Design the visible shank of a stage figure's right leg. It joins an ankle fork to a hip fork, whose pin axes are 760 mm apart.

Datum: the ankle pin, z up. Angles run from the figure's left (0) toward its rear (90).
- Forks: shoulders 76.2 mm across at z = 38 and 722, with plugs 63.2 mm in diameter and 32 mm long, bonded in a jig that sets the pin axes. At z = 56 and 704 each plug takes M6 screws at 45, 135, 225 and 315 degrees, and 6 mm dowels at 0 and 180.
- Armour brackets: M5 screws at -48 degrees, z = 135, 230, 529 and 624.
- Line ties: M3 screws at 90 degrees, z = 113, 383 and 638.

Worst load: 664 N m of bending. Visitors see the surface up close. Three a year.

Standard 304 tube, 76.2 x 6.35 mm, matches the forks' shoulders outside and nominally leaves 0.15 mm all round their plugs for the adhesive. But the wall of such tube may come about 10% too thick, which takes 0.6 mm off each side of the bore, and then the plugs don't go in. So an end whose bore measures under 63.5 mm is bored out to that size, 33 mm deep, before bonding. Otherwise the tube needs only sawing, drilling, reaming, tapping and polishing, and the polished steel needs no coating.

The tube is 683 mm long, so each end stops 0.5 mm short of its shoulder. Without that gap the saw cuts, not the jig, would set the pin axes.

Bending is mild. Through the ring of screw and dowel holes the section modulus is about 17,400 mm³ in the weakest direction, so 664 N m gives 38 MPa. The thick wall earns its place through its threads: M5 gets about eight turns and M3 twelve, with no inserts or nuts inside a closed tube.

The M6 clearance holes are 6.6 mm. The dowel holes are reamed together with the plugs after bonding, so the dowels fix the position and the screws only clamp.

CAD program (build123d, mm):

```python
"""Right leg tube."""

import math
from collections import namedtuple
from build123d import *

X, Y, Z = Vector(1, 0, 0), Vector(0, 1, 0), Vector(0, 0, 1)
BOTH = (1, -1)
LEG_LENGTH = 760
PITCH = {2: 0.4, 2.5: 0.45, 3: 0.5, 4: 0.7, 5: 0.8, 6: 1, 8: 1.25, 10: 1.5}
CLEAR = {2: 2.4, 2.5: 2.9, 3: 3.4, 4: 4.5, 5: 5.5, 6: 6.6, 8: 9, 10: 11}  # ISO 273 medium
CHEEK = {5: 4, 8: 8.8, 10: 8.8, 12: 10.8}
BUSH_FLANGE = 1
END_PLAY = 0.1
LEAD_IN = 0.3
Vane = namedtuple("Vane", "outside bore hub length plate spigot boss shaft bearing circle bolt bolt_length sunk gap grip pin pin_length axis")
VANES = {
    "Shoulder": Vane(92, 63, 32, 30, 16, 66, 52, 25, "NJ1005", 79, 6, 70, 4, 3, 22, 8, 40, "shoulder forward"),
    "Arm": Vane(58, 37, 20, 34, 19, 40, 39, 15, "NJ202", 49, 4, 80, 0, 5, 22, 5, 40, "arm twist"),
    "Small": Vane(46, 30, 17, 22, 12, 32, 31, 12, "6001V", 39, 3, 55, 0, 4, 14, 4, 30, "forearm twist"),
}
RAIL_T = 6.35
TUBE_D = 76.2
TUBE_WALL = 6.35
TUBE_END = 38
PLUG_SCREWS, PLUG_DOWELS, PLUG_SCREW_Z = (45, 135, 225, 315), (0, 180), 56
PLUG_DOWEL, TUBE_GAP = (6, 16), 0.5  # the sawn tube stops short of the forks' shoulders, so that the jig alone places the forks
WAIST_RAM_Y = -55
WAIST_RAM_HIGH = 178
CROSS_HALF = 11
Greave = namedtuple("Greave", "z lean radius flank rows trim plate rivets mounts side_plates")
GREAVES = {  # rows: height, reach of the inner wing, flare of the cuff
    "thigh": Greave(384, 3, 62, 62, [(-10, 64, 0), (90, 68, 0), (220, 78, 0), (320, 84, 0), (362, 86, 3)],
                    [(62, -14, 7), (112, 190), (85, 352, 5), (-110, 340), (-110, 130), (-34, 70, 60), (24, 48, 50)],
                    [(2, 84, 30), (34, 110, 60), (52, 250, 120), (46, 304, 22), (-4, 300, 56), (-54, 232, 80), (-52, 130, 70), (-34, 88, 30)],
                    [(36, 272), (-38, 226), (-28, 112), (18, 116)], (145, 240),
                    [[(26, 26, 3), (88, 136, 6), (90, 250, 3), (36, 128, 20)]]),
    "shin": Greave(10, 0, 56, 72, [(-10, 68, 8), (12, 66, 6), (48, 60, 0), (200, 65, 0), (290, 67, 0), (360, 69, 0)],
                   [(-95, 0), (72, 0, 6), (68, 50, 40), (90, 230), (74, 300, 40), (56, 356, 8), (22, 308, 50), (-25, 292, 60), (-95, 302)],
                   [(-30, 62, 22), (34, 62, 22), (48, 170, 150), (46, 278, 22), (0, 276, 40), (-50, 200, 70), (-48, 110, 120)],
                   [(32, 252), (-36, 190), (-24, 82), (24, 82)], (125, 220),
                   [[(14, 236, 4), (64, 206, 4), (56, 282, 20), (18, 322, 4)], [(14, 80, 4), (44, 70, 4), (66, 196, 4), (14, 226, 4)]]),
}
SADDLE_ANGLE = -42


def rounded(corners):
    """A face from corners (u, v) or (u, v, radius)."""
    points, runs = [Vector(*c[:2]) for c in corners], []
    for k, (corner, p) in enumerate(zip(corners, points)):
        a, b = (points[k - 1] - p).normalized(), (points[(k + 1) % len(points)] - p).normalized()
        radius, half = corner[2] if len(corner) > 2 else 0, math.radians(a.get_angle(b)) / 2
        back = radius / math.tan(half)
        runs.append((p + a * back, p + (a + b).normalized() * (radius / math.sin(half) - radius), p + b * back) if radius else (p,))
    edges = []
    for run, following in zip(runs, runs[1:] + runs[:1]):
        edges += [Edge.make_three_point_arc(*run)] if len(run) == 3 else []
        edges += [Edge.make_line(run[-1], following[0])] if (run[-1] - following[0]).length > 1e-6 else []
    return Face(Wire(edges))


def disc(d, u=0, v=0):
    return Face(Wire.make_circle(d / 2, Plane((u, v, 0))))


def polar(radius, angle):
    return radius * math.cos(math.radians(angle)), radius * math.sin(math.radians(angle))


def prism(axis, face, a, b):
    """A face drawn in (y, z), (x, z) or (x, y), drawn out along "x", "y" or "z" from a to b."""
    plane, way = {"x": (Plane.YZ, X), "y": (Plane.XZ, Y), "z": (Plane.XY, Z)}[axis]
    return Solid.extrude(Pos(way * a) * (plane * face), way * (b - a))


def pad(axis, face, a, b):
    add(prism(axis, face, a, b))


def cut(axis, face, a=-500, b=500):
    add(prism(axis, face, a, b), mode=Mode.SUBTRACT)


def turned(*profile):
    """A solid of revolution about z from corners (radius, z)."""
    return Solid.revolve(Plane.XZ * rounded(profile), 360, Axis.Z)


def spot(point, z=Z, x=None):
    return Plane(origin=point, z_dir=z, x_dir=x).location


def sink(kind, points, along, d, depth, pitch=0):
    """Holes that start at points and run along a direction. A seat is reamed, and has a flat floor."""
    core, deeper = {"tap": (d - pitch, 3 * pitch), "ream": (d - 0.1, 1), "seat": (d - 0.2, 0.5)}.get(kind, (d, 0))
    depth -= deeper * (kind == "seat")
    mouth = [(d / 2 + LEAD_IN, -0.5), (d / 2 + LEAD_IN, 0), (d / 2, LEAD_IN)] if kind in ("ream", "seat") and d >= 4 else [(d / 2, -0.5)]
    pilot = [(core / 2, depth), (core / 2, depth + deeper)] if deeper else []
    tool = turned((0, -0.5), *mouth, (d / 2, depth), *pilot, (0, depth + deeper + 0.3 * core * (kind not in ("flat", "seat"))))
    add([spot(p, along) * tool for p in points], mode=Mode.SUBTRACT)


def drill(points, along, d, depth):
    sink("drill", points, along, d, depth)


def ream(points, along, d, depth):
    sink("ream", points, along, d, depth)


def tap(points, along, d, depth, pitch=None):
    sink("tap", points, along, d, depth, pitch or PITCH[d])


def cheeks(half, pin):
    """Inner and outer face of the cheek beside a piece of that half width."""
    inner = half + END_PLAY + BUSH_FLANGE
    return inner, inner + CHEEK[pin]


def vane_length(v):
    return 2 * v.plate + v.length


def normal_of(place):
    return Plane(place).z_dir


def round_seat(d, angle, z, along=Z):
    return spot((*polar(d / 2, angle), z), polar(1, angle), along)


def tie_seat(name, s=1):
    stator_d, middle = VANES["Shoulder"].outside, vane_length(VANES["Shoulder"]) / 2
    return {
        "rail": spot((RAIL_T, s * 60, -78), X, Y), "calf": round_seat(TUBE_D, 90, 113), "knee": round_seat(TUBE_D, 90, 383), "thigh": round_seat(TUBE_D, 90, 638),
        "bar": spot((s * 58, WAIST_RAM_Y + 10, WAIST_RAM_HIGH - 4), Y, -Z), "spine": spot((0, stator_d / 2, 342), Y, -Z),
        "top": round_seat(stator_d, s * -122, 22, polar(1, s * -32)), "chest": round_seat(stator_d, s * 60, middle, -Z),
        "arm head": round_seat(VANES["Arm"].outside, s * 33, -58), "elbow link": round_seat(VANES["Small"].outside, 90 + s * 60, -53),
        "yoke": spot((-cheeks(CROSS_HALF, 5)[1], 0, -21), -X, Y * -s),
    }[name]


def tie_threads(*names, sides=BOTH, on=Location()):
    for seat in (on * tie_seat(name, s) for name in names for s in sides):
        tap([seat.position], -normal_of(seat), 3, 6.6)


def plug_screws(radius, z, angles=PLUG_SCREWS):
    return [spot((*polar(radius, a), z), polar(1, a)) for a in angles]


def saddle_screws(name, s=1):
    """On the leg tube's skin."""
    way = Vector(*polar(1, s * SADDLE_ANGLE - 90))
    return [spot(way * TUBE_D / 2 + Z * (GREAVES[name].z + z), way) for z in GREAVES[name].mounts]


s = -1

with BuildPart() as tube:
    pad("z", disc(TUBE_D), TUBE_END + TUBE_GAP, LEG_LENGTH - TUBE_END - TUBE_GAP)
    cut("z", disc(TUBE_D - 2 * TUBE_WALL), 0, LEG_LENGTH)
    for z in (PLUG_SCREW_Z, LEG_LENGTH - PLUG_SCREW_Z):
        for place in plug_screws(TUBE_D / 2, z):
            drill([place.position], -normal_of(place), CLEAR[6], TUBE_WALL + 1)
        for place in plug_screws(TUBE_D / 2, z, PLUG_DOWELS):
            ream([place.position], -normal_of(place), PLUG_DOWEL[0], TUBE_WALL + 1)
    for place in saddle_screws("thigh", s) + saddle_screws("shin", s):
        tap([place.position], -normal_of(place), 5, TUBE_WALL + 1)
    tie_threads("calf", "knee", "thigh", sides=[s])

result = tube.part
```
